Design the piece that centres and drives a centrifuge's removable rotor at 6,800 rpm. Users fit the rotor by hand, at any angle, and it must come off without sticking.

Heights are from the motor's top face. The shaft, 8 mm across, ends at 24 mm and has a 3 mm cross hole at 16 mm. A fixed collar round the bearing reaches 5.5 mm. The rotor's aluminium hub has a tapered socket, 25 degrees a side and 20 mm wide at its mouth, which sits at 35 mm. Above the taper a 9 mm bore runs to the hub's top at 67 mm. There an M8 hand nut, 15 mm high, clamps the hub down.

The motor gives at most 0.15 N m. The nut, at 2 N m, clamps with about 2 / (0.2 x 0.008) = 1,250 N. Spilt samples and 70% ethanol reach the part. We build 2,000 a year.

Friction on a taper lets the hub seat at any angle. At a friction of 0.1 it carries 1,250 x 0.1 x 0.0075 / sin 25 = 2.2 N m, against 0.15 from the motor. At 25 degrees a side the taper is too steep to jam, even dry.

The part is turned from 303 stainless steel, which machines well and stands the spills. Its 20 mm body starts 7 mm above the motor, clear of the collar, and its bore takes 17 mm of shaft. A 3 mm pin crosses both.

The taper is 11 mm long and the socket 11.8, so the flanks seat before the end does. The 8 mm stud has 0.5 mm a side in the hub's bore and leaves centring to the taper.

The thread is 13 mm long. It starts 3 mm below the hub's top, so the nut can close, and leaves 10 mm for it above. The thread relief, 6.2 mm across, is the thinnest section: 1,250 / 30.2 = 41 MPa.

The part in CadQuery (millimetres):

```python
"""Drive cone. It drives the rotor by friction, so the hub seats at any angle.
The part's z = 0 is the wide end of its taper, 35 mm above the motor's top face.
MOTOR_Z, MOTOR_TOP, HUB_Z and CROSS_PIN_Z are heights above the bench."""

import math
import cadquery as cq

FLOOR, SHEET = 12, 2  # the sheet floor under the motor: its underside above the bench, and its thickness
BASE = FLOOR + SHEET
BUFFER_H = 15
PLATE = 4
MOTOR_Z = BASE + BUFFER_H + PLATE
MOTOR_H = 67
SHAFT_D = 8
SHAFT_L = 24
MOTOR_TOP = MOTOR_Z + MOTOR_H
HUB_Z = 135
CONE_D, CONE_L, CONE_ANGLE, CONE_DROP, STUD_D, STUD_L = 20, 11, 25, 28, 8, 31  # a cone too steep to stick, even dry
RELIEF_D, RELIEF_W, STUD_THREAD, CROSS_PIN, CROSS_PIN_Z = 6.2, 2.5, 13, 3, MOTOR_TOP + SHAFT_L - 8


def tan(degrees): return math.tan(math.radians(degrees))


CONE_BORE_L = MOTOR_TOP + SHAFT_L - HUB_Z + CONE_DROP  # the cone stands on the end of the motor's shaft


def turned(points):
    """The outline (r, z) revolved about z."""
    return cq.Workplane("XZ").polyline(points).close().revolve(360, (0, 0), (0, 1))


def sleeve(bore, outside, length):
    return cq.Workplane("XY").circle(outside / 2).circle(bore / 2).extrude(length)


r, top = CONE_D / 2, CONE_L + STUD_L
cross_pin = (
    cq.Workplane("YZ", origin=(0, 0, CROSS_PIN_Z - HUB_Z))
    .circle(CROSS_PIN / 2)
    .extrude(CONE_D, both=True)
)
cone = (
    turned([(0, -CONE_DROP), (r, -CONE_DROP), (r, 0), (r - CONE_L * tan(CONE_ANGLE), CONE_L), (STUD_D / 2, CONE_L), (STUD_D / 2, top), (0, top)])
    .faces(">Z").edges().chamfer((STUD_D - RELIEF_D) / 2)
    .cut(sleeve(RELIEF_D, STUD_D, RELIEF_W).translate((0, 0, top - STUD_THREAD - RELIEF_W)))
    .cut(cq.Workplane("XY", origin=(0, 0, -CONE_DROP)).circle(SHAFT_D / 2).extrude(CONE_BORE_L))
    .cut(cross_pin)
)

result = cone
```
